A bookcase comes in two cases, and this part closes the lower one and carries the upper. Measure x from the centre line and y forward from the wall.

- Four uprights, each 20 mm thick, end level beneath it, centred at x = ±470 and ±950. All are wood with upright grain.
- Front frames have their backs at y = 428, and at y = 528 where x is within ±480. The back panel fills y = 0 to 6.
- The upper case's uprights stand directly over the lower ones and bring down about 3.5 kN.
- Six 4 mm screws from the upper case enter 14 mm at y = 56, x = ±370, ±570 and ±850.
- Eight drawer strips hang below at x = ±29, ±395, ±565 and ±875. Their 4 mm screws enter 13 mm, at y = 188 and 488 for the inner four and y = 88 and 388 for the outer four.
- Humidity 35 to 65 %; 60 a year.

One board over all four uprights ties them together, so I cut it as a single stepped piece of edge-glued pine, 1920 mm wide, 422 deep at the sides and 522 in the middle. The grain runs along the width. Its depth then swells and shrinks with the uprights below, and plain screw holes are enough: twelve, countersunk for 4 mm screws, three over each upright.

The thickness is 18 mm. The 14 mm screws from above and the 13 mm screws from below get pilots 15 mm deep, which stop short of the far face. The load passes straight through into the uprights, at about 3500 / 38,000 = 0.09 N/mm².

A router cuts the outline and holes. A round cutter cannot leave a sharp inside corner, so it runs on past each step with a 7 mm radius, and the front frames seat fully.

The part in CadQuery (millimetres):

```python
"""Base top."""

import cadquery as cq

LEFT, RIGHT = -1, 1
HAND = (LEFT, RIGHT)
WING_WIDTH, CENTRE_WIDTH, WING_DEPTH, STEP = 480, 960, 450, 100
UPRIGHT, BOARD, HOUSING, HOUSING_R, PLY = 20, 18, 5, 7, 6
TOP_SCREW_IN = 50
JOINING_IN = 95
JOINING_REAR = 50
FRAME, STILE, DIVIDER = 22, 78, 28
BEAD = 8
DRAWER_GAP = 1
DRAWER_WALL = 12
GUIDE_SCREWS = (40, 340)
PILOT, CLEARANCE = {3: 2, 4: 2.6}, {3: 3.2, 4: 4.5}  # for 3 and 4 mm countersunk wood screws
BOARD_PILOT = 15


def divide(start, end, count, bar):
    """Equal spans with a bar between each two."""
    pitch = (end - start + bar) / count
    return [(start + i * pitch, start + (i + 1) * pitch - bar) for i in range(count)]


class Bay:
    def __init__(self, side, width, depth, hands):
        # hands: the sides on which its doors hang
        self.x = side * (CENTRE_WIDTH + WING_WIDTH) / 2
        self.shift = side * UPRIGHT / 2  # from the middle of its boards to the middle of its face
        self.middle, self.front = self.x - self.shift, FRAME - depth  # of its boards
        self.clear = width - (UPRIGHT if side else 2 * UPRIGHT)
        self.board_long, self.board_deep = self.clear + 2 * HOUSING, depth - FRAME - PLY
        self.top_screws = (self.front + TOP_SCREW_IN, self.front / 2, -TOP_SCREW_IN)
        self.joining_screws = [(hand * (self.board_long / 2 - JOINING_IN), self.board_deep - JOINING_REAR) for hand in HAND]
        self.opening = width - 2 * STILE
        self.drawer_spans = divide(-self.opening / 2, self.opening / 2, len(hands), DIVIDER + 2 * BEAD)
        self.drawer = self.drawer_spans[0][1] - self.drawer_spans[0][0] - 2 * DRAWER_GAP
        self.kickers = [self.shift + (a + b + hand * (self.drawer - DRAWER_WALL)) / 2 for a, b in self.drawer_spans for hand in HAND]


LEFT_WING = WING = Bay(LEFT, WING_WIDTH, WING_DEPTH, (LEFT,))
CENTRE = Bay(0, CENTRE_WIDTH, WING_DEPTH + STEP, (LEFT, RIGHT))
RIGHT_WING = Bay(RIGHT, WING_WIDTH, WING_DEPTH, (RIGHT,))
BAYS = [LEFT_WING, CENTRE, RIGHT_WING]
HALF = CENTRE_WIDTH / 2 + WING_WIDTH
TOP_SCREWS = [(side * (x - UPRIGHT / 2), y) for x, bay in ((HALF, WING), (CENTRE_WIDTH / 2, CENTRE)) for side in HAND for y in bay.top_screws]
JOINING_SCREWS = [(bay.middle + x, bay.front + y) for bay in BAYS for x, y in bay.joining_screws]


def stepped_top():
    """One board that is screwed down on all four uprights, with the wall at y = 0 and the front toward -y: the brief's y = 428 is -428 here."""
    return (
        cq.Workplane("XY")
        .polyline([
            (-HALF, -PLY),
            (-HALF, WING.front),
            (-CENTRE_WIDTH / 2, WING.front),
            (-CENTRE_WIDTH / 2, CENTRE.front),
            (CENTRE_WIDTH / 2, CENTRE.front),
            (CENTRE_WIDTH / 2, WING.front),
            (HALF, WING.front),
            (HALF, -PLY),
        ])
        .close()
        .extrude(BOARD)
        .faces(">Z")
        .workplane(origin=(0, 0, BOARD))
        .pushPoints([(side * (CENTRE_WIDTH / 2 + HOUSING_R), WING.front) for side in HAND])
        .hole(2 * HOUSING_R)  # the cutter runs on past each inside corner
        .faces(">Z")
        .workplane(origin=(0, 0, BOARD))
        .pushPoints(TOP_SCREWS)
        .cskHole(CLEARANCE[4], 2 * 4, 90)
    )


kickers = [(bay.middle + x, bay.front + y) for bay in BAYS for x in bay.kickers for y in GUIDE_SCREWS]
kicker_pilots = cq.Workplane("XY").pushPoints(kickers).circle(PILOT[4] / 2).extrude(BOARD_PILOT)

top = (
    stepped_top()
    .cut(kicker_pilots)
    .faces(">Z")
    .workplane(origin=(0, 0, BOARD))
    .pushPoints(JOINING_SCREWS)
    .hole(PILOT[4], BOARD_PILOT)
)

result = top
```
